This block closes the top of a lift column and guides its rods. Datum: lift-screw axis at the column's top edge; x right, y back, depths downward, mm.

- Column: unmachined tube, inside 72 × 30, corner radius 1, wall 2. Both narrow walls have 3.4 holes for M3 × 6 screws at depth 5.5 (y 0) and 28 (y −7.5).
- Four 8 mm rods at (±27, ±7.5) slide 90, in pressed bushes 8 × 10 × 8 under wipers 12 × 3. Side load: 20 N in all.
- The screw's top bearing, 11 × 5, sits 25 to 30 deep and must float 1.5 upward. It is pressed on the screw, whose end stands 0.5 above it.
- An 8 mm cable tube at (18.5, 0) moves with the rods.
- A limit switch, 12.8 wide and 5.8 thick, rests its back at y −7, on M1.6 screws at x −17.25 and −10.75, depth 26.1. Its wires leave by a 6 mm conduit at (−17.5, 3), ending 26 deep.
- The carriage rises to depth 33.5.
- Dust falls from above. Yearly need: 1,000.

One block holds the bushes, wipers, bearing and switch, so a single milled piece of 6061 fixes their places to each other. It is 71.7 × 29.7 mm, which leaves 0.15 mm a side in the unmachined tube, and 32 mm high. That fills the column's top and stays 1.5 mm clear of the carriage.

From above, each rod hole has a 12 mm seat for the wiper, then a 10 mm H7 seat for the bush. Below that it is 8.5 mm wide, so the rod touches only the bush and the wiper. The moving cable tube also gets 8.5 mm.

The bearing's 11 mm seat is 9 mm deep from below: 2 mm to the bearing, 5 mm for it, 0.5 mm for the screw's end above it and 1.5 mm to float. In a seat 8.5 mm deep the screw's end would meet the seat's floor after 1 mm, 0.5 mm too soon.

The switch sits in a pocket open to the front and below, where the carriage reaches its lever. A cross hole joins the pocket to the conduit's bore for the wires. M3 threads in both ends take the column's screws. The lower threads open into the rod holes 4.6 mm in; the screws reach 4 mm, and longer ones would jam the rods. Tumbling and anodising finish it.

The part in CadQuery (millimetres):

```python
"""Guide block. It closes the column's top.

The origin is on the lift screw's axis at the block's underside, 32 below the column's top edge; z points up.
COL_TOP, TOP_Z, STEADY_Z and the z in TOP_SCREWS count from under the machine's feet.
"""

import cadquery as cq

UP = (0, 0, 1)
DOWN = (0, 0, -1)
FRONT = (0, -1, 0)
SIDES = (1, -1)
PITCH = {1.6: 0.35, 2: 0.4, 2.5: 0.45, 3: 0.5, 4: 0.7, 5: 0.8}  # ISO 261 coarse
LEAD_IN = 0.3
COL_W = 76
COL_D = 34
COL_WALL = 2
COL_TOP = 338
BLOCK_PLAY = 0.3  # in the unmachined tube
BLOCK_W, BLOCK_D, BLOCK_R = COL_W - 2 * COL_WALL - BLOCK_PLAY, COL_D - 2 * COL_WALL - BLOCK_PLAY, 2
ROD_X = 27
ROD_Y = 7.5
ROD_WAY = 8.5
RODS = [(a * ROD_X, b * ROD_Y) for a in SIDES for b in SIDES]
TOP_SCREWS = [(0, 332.5), (-ROD_Y, 310)]  # y, z on each side wall
CABLE_X = 18.5
MID_H = 23
TOP_Z = 306  # guide block
B685 = (5, 11, 5, 6.9)
STEADY_Z = 308
STEADY_FLOAT = 1.5
SCREW_END = 0.5  # the lead screw stands this far above bearing 685
TUBE_WAYS = {"carriage": 8.1, "guide": 8.5, "free": 9}  # holes for the cable tube
LIMIT_X, LIMIT_Y, LIMIT_SET = -14, -7, 5.9
CONDUIT_AT = (-17.5, 3)
CONDUIT_D = 6
CONDUIT_SEAT = 6.1
CONDUIT_MOUTH_H = 19
WIPER_D = 12
WIPER_H = 3
POCKET_R = 1.6
LIMIT_POCKET = (LIMIT_X - 6.8, LIMIT_X + 6.8, LIMIT_Y, -2, MID_H + 2)
LIMIT_PITCH = 6.5  # between the mounting holes
GUIDE_OD = 10  # housing bore
GUIDE_L = 8  # length


def level(points, z):
    return [(x, y, z) for x, y in points]


def drill(body, points, face, d, depth):
    """Holes at points on a face that looks along face."""
    for p in points:
        body = body.cut(cq.Workplane(cq.Plane(origin=p, normal=face)).circle(d / 2).extrude(-depth))
    return body


def bore(body, points, face, d, depth):
    """H7 seats with a lead-in."""
    body = drill(body, points, face, d, depth)
    inward = cq.Vector(*face) * -1
    for p in points:
        body = body.cut(cq.Solid.makeCone(d / 2 + LEAD_IN, d / 2, LEAD_IN, cq.Vector(*p), inward))
    return body


def tap(body, points, face, d, depth):
    """Threads; the tap drill goes two pitches further. All are blind but the lower M3 ones, which open into the rod holes."""
    body = drill(body, points, face, d, depth)
    return drill(body, points, face, d - PITCH[d], depth + 2 * PITCH[d])


def front_pocket(body, x0, x1, y, z0, z1):
    """Open to the front face, with the cutter's radius at a closed end."""
    pocket = (
        cq.Workplane("XZ", origin=(0, y, 0))
        .center((x0 + x1) / 2, (z0 + z1) / 2)
        .rect(x1 - x0, z1 - z0)
        .extrude(BLOCK_D / 2 + y)
        .edges("|Y")
        .fillet(POCKET_R)
    )
    return body.cut(pocket)


def limit_seat(body, z):
    body = front_pocket(body, *LIMIT_POCKET)
    return tap(body, [(LIMIT_X + s * LIMIT_PITCH / 2, LIMIT_Y, z) for s in SIDES], FRONT, 1.6, 5)


high = COL_TOP - TOP_Z
body = (
    cq.Workplane("XY")
    .box(BLOCK_W, BLOCK_D, high, centered=(True, True, False))
    .edges("|Z")
    .fillet(BLOCK_R)
)
body = bore(body, [(0, 0, 0)], DOWN, B685[1], STEADY_Z - TOP_Z + B685[2] + SCREW_END + STEADY_FLOAT)  # bearing 685 floats in it
body = drill(body, level(RODS, 0), DOWN, ROD_WAY, high)
body = bore(body, level(RODS, high), UP, WIPER_D, WIPER_H)
body = bore(body, level(RODS, high - WIPER_H), UP, GUIDE_OD, GUIDE_L)  # for ISO 3547 bushes
body = drill(body, [(CABLE_X, 0, 0)], DOWN, TUBE_WAYS["guide"], high)
body = drill(body, [(*CONDUIT_AT, 0)], DOWN, CONDUIT_SEAT, CONDUIT_MOUTH_H + CONDUIT_SEAT)
body = drill(body, [(CONDUIT_AT[0], LIMIT_Y, CONDUIT_MOUTH_H)], FRONT, CONDUIT_D, CONDUIT_AT[1] - LIMIT_Y)
body = limit_seat(body, LIMIT_SET)
for s in SIDES:
    body = tap(body, [(s * BLOCK_W / 2, y, z - TOP_Z) for y, z in TOP_SCREWS], (s, 0, 0), 3, 5.5)

result = body
```
